- Keeps stray light apart between a sensor board and the infrared window of a floor robot's bumper.
- Datum: robot's centre on the floor; x right, y forward, z up.
- The board's front face is at y 147. All its optical parts are at z 49.
- Three range sensors, centred at x −30.5, 0 and 30.5. Each has an LED and a phototransistor 7 mm apart.
- Two dock receivers at x ±16. Each should hear only the beam from its own side.
- The window's inner face is a curve of radius 158 about the robot's centre at z 49, leaning in 0.6° upwards. Its recess is free from z 43.4 to 54.6.
- No load beyond the knocks of the bumper; dry, dusty rooms.
- 100,000 a year.

Light from an LED must reach its phototransistor only by way of an obstacle, so every part gets its own tunnel from board to window. I make all the tunnels as one block, injection moulded in black ABS, which is opaque and cheap at this volume.

The block is 76.2 mm wide and 10.4 high, and so clears the window's recess. Its front follows the window with 0.03 mm to spare, so no light slips across the joint and glue can hold it there. It is 11 mm deep in the middle and about 6 at the ends.

Six cells of 5.8 by 8 mm serve the range sensors, with 1.2 mm webs between them. The two receivers sit in wider cells. A 1.2 mm front wall covers each of these from the inner side as far as x 18, the outer edge of a receiver's lens 4 mm wide, and leaves the outer side open. A wall that ended at x 15.5, just short of the receiver's centre, would let the other side's beam reach the centre from up to 2° past straight ahead, and the outer half from further across. The price is a weaker signal near straight ahead: the beam from the receiver's own side reaches the centre only from about 13° out, nearer in it lights just the outer part of the lens, and dead ahead none of it. All cells draw out toward the board, so the mould needs no slide.

CAD program (CadQuery, mm):

```python
"""Sensor shroud. Opaque cells from the board to the window: one for each LED and each eye, and one for each of the dock's receivers, hooded against the other side's beam."""

import math
import cadquery as cq

DRAFT = 0.6
SLOPE = math.tan(math.radians(DRAFT))
SIDES = (1, -1)  # right, left
BODY_R = 160.0
SKIRT_Z, SEAM_Z, BAND_Z = 18.0, 24.0, 65.0  # heights on the robot's flank: lower edge, seam, upper end of the cone drawn here
WINDOW_Z0 = 41.0
WINDOW_Z1 = 57.0
RANGE_Y = 147.0
EYE_Z, PANE_T, EYE_PITCH, EYE_PAIRS, BEACON_X = (WINDOW_Z0 + WINDOW_Z1) / 2, 1.7, 7.0, (-30.5, 0, 30.5), 16.0  # range sensors and the dock's receivers
BEACON_LENS_W = 4.0  # a receiver's lens; the front wall reaches its outer edge


def flank_r(z):
    """Outer radius of the flank, which leans in by the draft above the seam."""
    return BODY_R - (z - SEAM_Z) * SLOPE


def flank_core(depth):
    return (
        cq.Workplane("XZ")
        .polyline([(100, SKIRT_Z), (flank_r(SKIRT_Z) - depth, SKIRT_Z), (flank_r(BAND_Z) - depth, BAND_Z), (100, BAND_Z)])
        .close()
        .revolve(360, (0, 0, 0), (0, 1, 0))
    )


def board():
    """Workplane on the board at eye height, facing the window; its coordinates are (z, x)."""
    return cq.Workplane("ZX", origin=(0, RANGE_Y, EYE_Z))


web, height, reach = 1.2, 8.0, BODY_R - RANGE_Y
cells = [(0, x + s * EYE_PITCH / 2) for x in EYE_PAIRS for s in SIDES]
inner, outer, end = EYE_PITCH + web / 2, EYE_PAIRS[-1] - EYE_PITCH - web / 2, EYE_PAIRS[-1] + EYE_PITCH + web / 2
lens_edge = BEACON_X + BEACON_LENS_W / 2

hoods = (
    board()
    .pushPoints([(0, s * (inner + outer) / 2) for s in SIDES])
    .rect(height, outer - inner)
    .extrude(reach, taper=DRAFT)
    .intersect(flank_core(PANE_T + web))
)
eyes = board().pushPoints(cells).rect(height, EYE_PITCH - web).extrude(reach, taper=DRAFT)
beacons = (
    board()
    .pushPoints([(0, s * (lens_edge + outer) / 2) for s in SIDES])
    .rect(height, outer - lens_edge)
    .extrude(reach, taper=DRAFT)
)

result = (
    board()
    .placeSketch(cq.Sketch().rect(height + 2 * web, 2 * end).vertices().fillet(1))
    .extrude(reach, taper=DRAFT)
    .intersect(flank_core(PANE_T + 0.03))
    .cut(hoods)
    .cut(eyes)
    .cut(beacons)
)
```
